- Sits in the middle of a caster wheel, between its two ball bearings, on the axle bolt.
- Bearings: 608, 8 mm bore, pressed by their outer rings into a plastic hub. The hub's two bearing shoulders are 29.8 mm apart.
- The M8 axle bolt passes through and clamps both inner rings with about 9 kN. The wheel must still spin freely.
- A 12.6 mm hole in the hub's middle has to keep the piece in line, so that the bolt finds its way in.
- It stands still while the hub turns round it.
- Damp, behind sealed bearings.
- Needed: 800 a year.

The bolt's clamp must go from one inner ring to the other without passing through the balls. That makes the length the one size that matters. At 30 mm the sleeve is 0.2 mm longer than the distance between the hub's shoulders, so the inner rings close on steel while the outer rings keep a little play.

The outside is 12 mm. It drops through the 12.6 mm hole, is held nearly central there, and does not rub as the hub turns. The bore is 8.2 mm, a free fit on the bolt.

Between them lie 60 mm² of steel, so 9 kN makes 150 MPa. A plastic sleeve would creep under that and the clamp would fade. Free-cutting steel is turned, drilled and parted from bar in one short cycle, with square ends, then zinc plated.

The part in FreeCAD (millimetres):

```python
"""Axle sleeve."""

import FreeCAD as App
import Part
from FreeCAD import Vector

BEARING = {"608": (8, 22, 7), "6000": (10, 26, 8), "6002": (15, 32, 9), "6004": (20, 42, 12), "6202": (15, 35, 11)}  # ISO 15: bore, outside, width
AXLE_HOLE = 8.2
HALF_BOSS_H = 22
AXLE_SPACER_D = 12
AXLE_SLEEVE_L = 2 * (HALF_BOSS_H - BEARING["608"][2])
d = AXLE_SPACER_D
bore = AXLE_HOLE
length = AXLE_SLEEVE_L

ring = Part.makeCylinder(d / 2, length)
ring = ring.cut(Part.makeCylinder(bore / 2, length + 2, Vector(0, 0, -1)))

result = ring
Part.show(result)
```
